- One sheet of the outer ring of a servo motor's stator core. It closes the magnetic path behind twelve teeth and carries their torque to the frame.
- All sizes are from the shaft's axis.
- Teeth: at 15° and every 30° on. Each ends in a flat 52.025 mm out, with a dovetail 2.5 mm high, 6 mm wide at its root and 7.4 mm at its tip, where its corners are rounded to 0.5 mm. The ring is pressed over them along the axis.
- Frame: aluminium, bored 120 H6, fitted hot; it may reach 115 °C in use.
- A 4 mm pin points inward from the frame, parallel to x, with its tip at x = −57.5, y = 9.
- Flux alternates at 250 Hz, and 417 Hz at top speed.
- Peak torque on the 55 mm stack: 28.6 N m.
- About 3 million a year.

Flux at 250 to 417 Hz makes eddy losses, which grow with the sheet's thickness squared; 0.5 mm sheet would double those of 0.35 mm. So this is M270-35A, stamped in a progressive die and bonded by its own varnish.

The inside is a twelve-sided opening with its flats at 52 mm, which puts a light 0.025 mm press on each tooth and closes the magnetic joint. Dovetail slots match the teeth. Iron behind the flats is 8.1 mm deep, 6.3 mm at the corners and 5.2 mm at the pin's notch.

The outside is 120.2 mm, a 0.2 mm shrink fit. At 115 °C the aluminium outgrows the steel by 11 × 10⁻⁶ × 95 × 120 = 0.125 mm, so a nominal ring keeps about 0.07 mm. The diameter must be held to ±0.053 mm: the smallest ring in the widest bore then starts with 0.2 − 0.053 − 0.022 = 0.125 mm, and keeps nothing at 115 °C. A notch 4.2 mm wide, with its floor 0.2 mm beyond the pin's tip, guides the stack into the hot frame and keys it there. Where the grip is gone, the pin takes the peak torque: 28.6 N m at 58.5 mm is 490 N, or 39 MPa of shear in the pin.

The part in FreeCAD (millimetres):

```python
"""Yoke lamination."""

import math
import FreeCAD as App
import Part
from FreeCAD import Vector

STATOR_D = 120
SHRINK = 0.2
PIN_Y = 9
PIN_D = 4
PIN_TIP_X = 57.5
TEETH = 12
TOOTH_ANGLE = 15
STATOR_SHEET = 0.35
YOKE_R = 52
DOVETAIL_ROOT = 6
DOVETAIL_TIP = 7.4
DOVETAIL_H = 2.5

TOOTH_ANGLES = [TOOTH_ANGLE + 360 * k / TEETH for k in range(TEETH)]


def dovetail(root):
    return [
        Vector(root, -DOVETAIL_ROOT / 2, 0),
        Vector(root + DOVETAIL_H, -DOVETAIL_TIP / 2, 0),
        Vector(root + DOVETAIL_H, DOVETAIL_TIP / 2, 0),
        Vector(root, DOVETAIL_ROOT / 2, 0),
    ]


def round_the_stator(points):
    """One tooth's points, drawn along x, repeated at every tooth."""
    return [App.Rotation(Vector(0, 0, 1), angle).multVec(p) for angle in TOOTH_ANGLES for p in points]


def upright_edges(shape):
    """The edges that run through the sheet's thickness."""
    return [e for e in shape.Edges if abs(e.CenterOfMass.z - STATOR_SHEET / 2) < 1e-4]


corner = YOKE_R * math.tan(math.pi / TEETH)
points = round_the_stator([*dovetail(YOKE_R), Vector(YOKE_R, corner, 0)])
bore = Part.Face(Part.makePolygon([*points, points[0]])).extrude(Vector(0, 0, STATOR_SHEET))

# round the dovetails' outer corners
tip_r = math.hypot(YOKE_R + DOVETAIL_H, DOVETAIL_TIP / 2)
tips = [e for e in upright_edges(bore) if abs(math.hypot(e.CenterOfMass.x, e.CenterOfMass.y) - tip_r) < 1e-3]
bore = bore.makeFillet(0.5, tips)

# notch for the frame's pin
notch = Part.makeBox(
    2 * PIN_D, PIN_D + 0.2, STATOR_SHEET,
    Vector(0.2 - PIN_TIP_X - 2 * PIN_D, PIN_Y - (PIN_D + 0.2) / 2, 0),
)
notch = notch.makeFillet(0.4, upright_edges(notch))

lamination = Part.makeCylinder((STATOR_D + SHRINK) / 2, STATOR_SHEET).cut(bore).cut(notch)

result = lamination
Part.show(result)
```
